Behind the suction mouth of a robot vacuum cleaner, something must hold dirt back until the air takes it. Design that part.

Heights are from the floor; distances fore and aft are from the mouth's rear edge.
- The mouth is 72 mm wide and 21 mm long. Dirt comes from the front and both sides.
- A screwed-on frame holds the part up against the chassis. The frame's top is at 12.6 mm, its underside at 9.6. Its opening is 73.5 mm wide at 3.5 behind the edge, 77.9 at 3.5 ahead and 87.6 at 12.3 ahead, where the frame ends.
- Above the frame, the chassis has a recess 0.8 mm deep that runs about 3 mm outside that opening. Ahead of the frame, chassis and battery hatch leave a pocket on each side, 38.5 to 45 mm from the middle, out to 15.1 mm ahead and up to 12.7 mm high.
- It must come within 1 mm of a hard floor without dragging, and fold over door strips 10 mm high, in both directions.
- No air may leak in round its root.
- It lives in dust and hair, and is replaced with a screwdriver.
- 200,000 a year.

It has to be soft enough to fold over a strip and upright enough to stop crumbs, so it is a TPE blade, moulded in one piece.

In plan it is a wide U. The back runs along the mouth's rear edge, and two arms flare forward to about 14.7 mm ahead of it, which funnels dirt inward. The outside follows the frame's opening, so the frame supports the root nearly all round.

The blade's back is 3.5 mm thick at the root, narrows to 1.5 mm within the frame, and from there leans in by 2.5 degrees on each face. Over the 9.1 mm below the frame that leaves 0.7 mm at the tip, which gives way first. The same lean lets it out of the mould. The tip ends 0.5 mm above the floor.

A 10 mm strip stands 0.4 mm higher than the frame's underside, so the robot has to ride up on it, and the blade must fold flat right at the frame. With a single lean from root to tip it would still be 2.8 mm thick there; 1.5 mm cuts the stiffness at the fold to about 15%. The rear corners of a whole U can't fold flat either: folded outward, the tip would have to stretch by some 11 mm round each. So the blade is slit at both rear corners, from the tip up to the frame. The slits run fore and aft, so that the back swings clear of the arms both ways. They are moulded, 0.6 mm wide at the tip and 0.4 at the frame, and together let in air through some 9 mm², all of it below the root.

A flange, 1 mm thick, spreads about 3 mm beyond the root. In a recess of 0.8 mm it is pinched by 0.2 mm, which both holds the blade and seals it. The flange stops about 2.5 mm short of the arms' ends. With a level root, a gap of 0.1 mm over it would let in a little air there, through less than 0.5 mm² on each side, against some 50 mm² under the tip. The brief allows none, so from the flange to the arms' ends the root's top stands 0.3 mm higher, at 12.9 mm. It presses on the pocket's roof by 0.2 mm, as the flange does in its recess. The recess ends 12.1 mm ahead of the mouth's rear edge. The flange's inner front corners reach 0.2 mm past that, so they press on its end and close the step between the two roofs.

CAD program (build123d, mm):

```python
"""Scraper, in its place in the robot: z = 0 is the floor, +y is forward, and the mouth's rear edge lies at y = 44.5."""

from math import acos, sin, tan
from build123d import *

DRAFT = 0.6
FRAME_Z = (9.6, 12.6)
SCRAPER = [(34, 44.5), (35.5, 49.5), (40.8, 59.2), (44.4, 58), (38.9, 48), (36.7, 41)]  # root of the blade, right half
SCRAPER_FLANGE = [(34, 44.5), (35.5, 49.5), (39.6, 56.8), (46.6, 56.4), (41.6, 46.8), (38.8, 38)]  # over the frame; its inner front corner presses on the recess's end, at y = 56.6
SCRAPER_END = [(39.3, 56), *SCRAPER[2:4], (43.2, 56)]  # the higher root ahead of the flange
SCRAPER_SLIT = [(34.6, 41), (35.2, 41), (35.2, 46), (34.6, 46)]  # between the back and the arm
SCRAPER_TIP = 0.5  # above the floor


def outline(*corners):
    """A sketch through corners (x, y), or (x, y, radius) where one is rounded."""
    points, ends = [Vector(*c[:2]) for c in corners], []
    for k, corner in enumerate(corners):
        at, r = points[k], corner[2] if len(corner) > 2 else 0
        back, on = (points[k - 1] - at).normalized(), (points[(k + 1) % len(points)] - at).normalized()
        half = acos(max(-1, min(1, back.dot(on)))) / 2
        ends.append((at + back * r / tan(half), at + (back + on).normalized() * r * (1 / sin(half) - 1), at + on * r / tan(half)) if r else (at, None, at))
    edges = []
    for k, (start, middle, end) in enumerate(ends):
        if middle is not None:
            edges.append(Edge.make_three_point_arc(start, middle, end))
        if (ends[(k + 1) % len(ends)][0] - end).length > 1e-5:
            edges.append(Edge.make_line(end, ends[(k + 1) % len(ends)][0]))
    face = Face(Wire(edges))
    return face if face.normal_at().Z > 0 else -face


def symmetric(*right):
    """A sketch from the corners of its right half."""
    return outline(*right, *[(-c[0], *c[1:]) for c in reversed(right)])


def prism(sketch, z0, z1, draft=DRAFT):
    """The sketch, true to size at z0, extruded to z1 with its sides leaning in by the draft."""
    solid = Solid.extrude(Pos(0, 0, z0) * sketch, (0, 0, z1 - z0))
    sides = [face for face in solid.faces() if abs(face.normal_at().Z) < 0.5]
    return solid.draft(sides, Plane((0, 0, z0), z_dir=(0, 0, z1 - z0)), draft) if draft else solid


def both(*solids):
    return [*solids, *(s.mirror(Plane.YZ) for s in solids)]


def join(*solids):
    add(list(solids))


def cut(*solids):
    add(list(solids), mode=Mode.SUBTRACT)


with BuildPart() as scraper:
    root = prism(symmetric(*SCRAPER), FRAME_Z[1], FRAME_Z[0], 18.4)  # its back narrows from 3.5 to 1.5 within the frame
    fold = -root.faces().sort_by(Axis.Z)[0]  # the blade goes on from the root's lower end
    join(root, prism(Pos(0, 0, -FRAME_Z[0]) * fold, FRAME_Z[0], SCRAPER_TIP, 2.5), prism(symmetric(*SCRAPER_FLANGE), FRAME_Z[1], FRAME_Z[1] + 1, 0))
    join(*both(prism(outline(*SCRAPER_END), FRAME_Z[1], FRAME_Z[1] + 0.3, 0)))
    cut(*both(prism(outline(*SCRAPER_SLIT), SCRAPER_TIP - 1, FRAME_Z[0])))

result = scraper.part
```
